A welding robot stands on a low welded platform, and this part holds up one corner of it.

- Above: the mitred corner of two steel box rails, 80 mm wide with 4 mm walls. Their underside is 83 mm above the floor.
- Below: a steel foot plate, 8 mm thick and 80 mm wide, anchored to the floor beside the part. Its other three edges are flush with the part, and a 14 mm hole in it lies under the part's middle.
- Outer faces flush with the rails.
- Load: 5 kN down, and 2 kN sideways at the top when the robot runs into a stop.
- Joined permanently to both neighbours and painted with them.
- Indoors, with welding spatter.
- 1,200 a year.

The height is given: 83 less 8 leaves 75 mm. What remains is the section. Square tube in S235, 80 mm across, sits flush under the rails and gives a straight weld on every side. At the top the two inner sides take a fillet; the two outer walls stand under the rails' rounded edges, and the weld fills that groove. At the foot only the side toward the anchor has a ledge for a fillet. So the tube is sawn square, and its lower edge is ground to a 2 mm bevel on the other three sides before welding; the model leaves that bevel out.

The load hardly matters. With a 4 mm wall the tube has about 1,175 mm² of steel, so 5 kN presses it at 4.3 MPa. The side force, taken as on a free post, gives 2,000 x 75 = 150 N m, or about 5 MPa. The wall is 4 mm because the rails have the same, so one weld setting suits both sides of the joint. There are no end caps, since rails and foot plate cover the ends, and no holes, since the one in the foot plate lets the hot air out as the last seam is closed.

The model, in FreeCAD:

```python
"""Leg. z = 0 is its lower end, on the foot plate, 8 mm above the floor."""

import FreeCAD as App
import Part
from FreeCAD import Vector

LEG = (80, 75, 4)  # square, long, wall


def oblong(width, height, length, radius):
    block = Part.makeBox(width, height, length, Vector(-width / 2, -height / 2, 0))
    return block.makeFillet(radius, [e for e in block.Edges if e.BoundBox.ZLength > length / 2])


def box_section(width, height, wall, length):
    outer = oblong(width, height, length, 2 * wall)
    return outer.cut(oblong(width - 2 * wall, height - 2 * wall, length, wall))


tube = box_section(LEG[0], LEG[0], LEG[2], LEG[1])

result = tube
Part.show(result)
```
